The handle of a pull-out drive tray: it draws the tray into its bay, pushes it out and carries the lock. x from centre, y back from its face, z up from its underside, in mm.
- Closes over a body at z 1.1 to 10.2, front at y 0.9.
- M2.5 countersunk screws, above and below, into a post at (29, 6.2). Opens 52°, onto a plate edge under the body. The edge runs back at 20° towards the centre, its line 5.5 off the post's axis, and bears about 12.5 along it: 25 x 70.5 / 12.5 = 141 N.
- Bay wall at x 35.25 starts at y 2.8, cut out from y 5.1 to 14.
- Rack's face at y 0.8; captive screw, 4.7 shank, at x -41.5, pulled with 25 N.
- Lock at x -28: 6.5 spigot; two 1.2 teeth reaching 4, at ±45°; lug 1.1 x 4.5 at x -22.4; bolt through x -30.3 to -28.5, y 5 to 6.2.
- Light pipe at x -19.3, z 1.8 to 4.2; air through the face.
- 50,000 a year.

A channel bent from 0.8 mm S355 (HC340LA strip, yield 340 MPa) wraps the body with 0.3 of play. It comes from a progressive die and is painted black.

On the left an ear carries the captive screw. Its neck, 7.6 x 0.8, sees 25 x 6.5 / 0.81 = 200 MPa, 0.59 of yield. On the right two heels, reaching 8 mm from the post's axis, enter the wall's cut-out. As the handle shuts they bear on the wall's inner edge, 6.25 from the axis, and pull the tray in at 70.5 / 6.25 = 11.3 to 1. The face's short end pushes on the front of the wall to drive the tray out. It overhangs the flanges by 3.2, and an air slot cuts its root to 6.2 x 0.8. It bends at about 340 x 0.66 / 3.2 = 70 N, so a jammed tray can spoil it.

A spur on the lower flange runs back to the plate's edge and ends the swing. The lock's hole has four notches, so the teeth hold at both ends of a quarter turn. An opening in the lower flange backs the bolt's tip. Three rows of slots, 1.4 high, pass air, and one of them shows the light.

The model, in FreeCAD:

```python
"""Lever."""

import FreeCAD as App
import Part
from FreeCAD import Vector

WIDTH = 70
HEIGHT = 11.3
SIDE, MID = WIDTH / 2, HEIGHT / 2
LEVER_T, LEVER_R = 0.8, 0.7  # sheet and inside bend radius
LEVER_BEND = LEVER_R + LEVER_T
PLAY = 0.3  # between the lever and what it closes over
PIVOT_X = 29
PIVOT_Y = 6.2
FLANGE, FLANGE_END, LOBE_R, LOBE_END = 6.6, 31.8, 6, -20.8
HEEL_X, HEEL_Y, HEEL_W = 37, 7.2, 4  # the heels draw the tray home
SPUR_ANGLE, SPUR_L, SPUR_EDGE, SPUR_TIP = 58, 14.4, 5.5, 2  # the lower flange runs back under the plate to the open stop
EAR_END, EAR_R, NECK_L, NECK_H = -47.3, 1.2, 1, 7.6
VENT_L, VENT_SHORT, VENT_H, VENT_R = 5, 2, 1.4, 0.4
VENT_N, VENT_X, VENT_PITCH, VENT_ROWS = 7, 3, 6, 2.2
LAMP_X, LAMP_L = -19.6, 2.4  # the lower one shows the light pipe
LUG_X, LUG_W, LUG_H = -22.4, 1.2, 4.6  # slot for the lock housing's lug
BOLT_L, BOLT_PLAY = 3.7, 0.25  # opening in the lower flange that backs the cam's tip
SCREW_HEAD = 4.7
LEVER_SINK = 0.5
THUMB_X = -41.5
EAR_HOLE = 4.7
FLARE = 0.4
LOCK_X, LOCK_TURN = -28, 90
LOCK_HOLE = 6.6
TOOTH_R = 4
TOOTH_W = 1.2
TOOTH_PLAY = 0.1
CAM_Y = 5
CAM_T = 1.2
CAM_EDGES = (0.5, 2.3)

X, Y, Z = Vector(1, 0, 0), Vector(0, 1, 0), Vector(0, 0, 1)


def edges_along(shape, axis):
    """The straight edges parallel to an axis."""
    return [
        e for e in shape.Edges
        if isinstance(e.Curve, Part.Line) and e.Curve.Direction.cross(axis).Length < 1e-6
    ]


def rounded(height, *corners):
    """A plate from its corners: (x, y), or (x, y, radius)."""
    points = [Vector(c[0], c[1], 0) for c in corners]
    plate = Part.Face(Part.makePolygon(points + points[:1])).extrude(Vector(0, 0, height))
    for x, y, radius in (c for c in corners if len(c) == 3):
        middle = Vector(x, y, height / 2)
        corner = min(plate.Edges, key=lambda e: e.CenterOfMass.distanceToPoint(middle))
        plate = plate.makeFillet(radius, [corner])
    return plate


def lever_plan(height, spur):
    """A flange with its lobes and heel."""
    top = PIVOT_Y + LOBE_R
    plan = rounded(height, (-SIDE, 0), (FLANGE_END, 0), (FLANGE_END, FLANGE), (-SIDE + LOBE_R, FLANGE))
    plan = plan.multiFuse([
        rounded(height, (-SIDE, 0), (LOBE_END, 0), (LOBE_END, top, LOBE_R), (-SIDE, top, LOBE_R)),
        Part.makeCylinder(LOBE_R, height, Vector(PIVOT_X, PIVOT_Y, 0)),
    ]).removeSplitter()
    plan = plan.makeFillet(
        LOBE_R, [e for e in edges_along(plan, Z) if abs(e.CenterOfMass.y - FLANGE) < 0.01]
    )
    heel = Part.makeBox(HEEL_X - PIVOT_X, HEEL_W, height, Vector(PIVOT_X, HEEL_Y - HEEL_W / 2, 0))
    heel = heel.makeFillet(0.9, edges_along(heel, Z))
    plan = plan.fuse(heel).removeSplitter()
    if spur:
        tail = rounded(
            height, (0, 0), (0, SPUR_EDGE), (SPUR_L, SPUR_EDGE, 0.4), (SPUR_L, SPUR_EDGE - SPUR_TIP, 0.8), (4.5, -4)
        )
        tail = tail.rotated(Vector(0, 0, 0), Z, SPUR_ANGLE).translated(Vector(PIVOT_X, PIVOT_Y, 0))
        plan = plan.fuse(tail).removeSplitter()
    corners = [
        e for e in edges_along(plan, Z)
        if PIVOT_X + LOBE_R - 1.5 < e.CenterOfMass.x < PIVOT_X + LOBE_R and 0 < e.CenterOfMass.y < top
    ]
    plan = plan.makeFillet(0.6, corners)
    return plan.cut(Part.makeBox(LOBE_R, LEVER_BEND + PLAY, height, Vector(FLANGE_END, 0, 0)))


def trough(wall, radius):
    """A block set in by a wall, with its two long edges at the plate rounded."""
    block = Part.makeBox(2 * HEEL_X, 40, HEIGHT - 2 * wall, Vector(-HEEL_X, wall, wall))
    return block.makeFillet(radius, [e for e in edges_along(block, X) if e.CenterOfMass.y < wall + 0.01])


def pads(length, height, radius, points):
    """Rounded rectangles as thick as the lever's plate, at (x, z) points on it."""
    pad = Part.makeBox(length, LEVER_T, height, Vector(-length / 2, 0, -height / 2))
    pad = pad.makeFillet(radius, edges_along(pad, Y))
    return Part.makeCompound([pad.translated(Vector(x, 0, z)) for x, z in points])


def toothed(d, reach, width, turn):
    """A disc with two pairs of opposite teeth, a turn apart."""
    centre = Vector(LOCK_X, 0, MID)
    disc = Part.makeCylinder(d / 2, LEVER_T, centre, Y)
    tooth = Part.makeBox(2 * reach, LEVER_T, width, centre - Vector(reach, 0, width / 2))
    disc = disc.multiFuse([tooth.rotated(centre, Y, angle) for angle in (0, turn)]).removeSplitter()
    return disc.makeFillet(0.2, edges_along(disc, Y)).rotated(centre, Y, turn / 2)


def countersunk(d, head, centre, direction):
    """A hole through the sheet with a 90 degree countersink."""
    hole = Part.makeCylinder(d / 2, LEVER_T, centre, direction)
    return hole.fuse(Part.makeCone(head / 2, 0, head / 2, centre, direction))


flanges = lever_plan(HEIGHT, spur=False).fuse(lever_plan(MID, spur=True)).removeSplitter()
rows = [MID - VENT_ROWS, MID + VENT_ROWS]
first, last = VENT_X - (VENT_N - 1) / 2 * VENT_PITCH, VENT_X + (VENT_N - 1) / 2 * VENT_PITCH

# the channel
lever = trough(0, LEVER_BEND).cut(trough(LEVER_T, LEVER_R)).common(flanges)

# the ear, and the short end that pushes on the rack
neck, ear = (HEIGHT - NECK_H) / 2, -SIDE - NECK_L
edge = [(-SIDE + 1, LEVER_BEND), (-SIDE, LEVER_BEND), (-SIDE, neck, 0.3), (ear, neck, 0.4), (ear, 0, EAR_R), (EAR_END, 0, EAR_R)]
lever = lever.multiFuse([
    rounded(LEVER_T, *edge, *[(x, HEIGHT - z, *r) for x, z, *r in edge[::-1]])
    .rotated(Vector(0, 0, 0), X, 90)
    .translated(Vector(0, LEVER_T, 0)),
    pads(SIDE - PIVOT_X, NECK_H, 0.4, [((PIVOT_X + SIDE) / 2, MID)]),
]).removeSplitter()

vents = [(first + i * VENT_PITCH, z) for z in rows for i in range(VENT_N)]
vents += [(first + (i + 0.5) * VENT_PITCH, MID) for i in range(VENT_N + 1)]
short_vents = [(first - VENT_PITCH / 4, MID), *[(last + 0.75 * VENT_PITCH, z) for z in rows]]
lever = (
    lever.cut(pads(VENT_L, VENT_H, VENT_R, vents))
    .cut(pads(VENT_SHORT, VENT_H, VENT_R, short_vents))
    .cut(pads(LAMP_L, VENT_H, VENT_R, [(LAMP_X, z) for z in rows]))
    .cut(pads(LUG_W, LUG_H, 0.2, [(LUG_X, MID)]))
    .cut(toothed(LOCK_HOLE, TOOTH_R + TOOTH_PLAY, TOOTH_W + 2 * TOOTH_PLAY, LOCK_TURN))
)

bolt = Part.makeBox(
    BOLT_L,
    CAM_T + 2 * BOLT_PLAY,
    LEVER_T,
    Vector(LOCK_X - CAM_EDGES[0] - BOLT_L, CAM_Y - BOLT_PLAY, 0),  # its end stops the cam
)
lever = lever.cut(bolt.makeFillet(0.2, edges_along(bolt, Z)))

for z, direction in ((HEIGHT, -Z), (0, Z)):
    lever = lever.cut(
        countersunk(SCREW_HEAD - 2 * LEVER_SINK, SCREW_HEAD, Vector(PIVOT_X, PIVOT_Y, z), direction)
    )
lever = lever.cut(countersunk(EAR_HOLE, EAR_HOLE + 2 * FLARE, Vector(THUMB_X, LEVER_T, MID), -Y))

result = lever.removeSplitter()
Part.show(result)
```
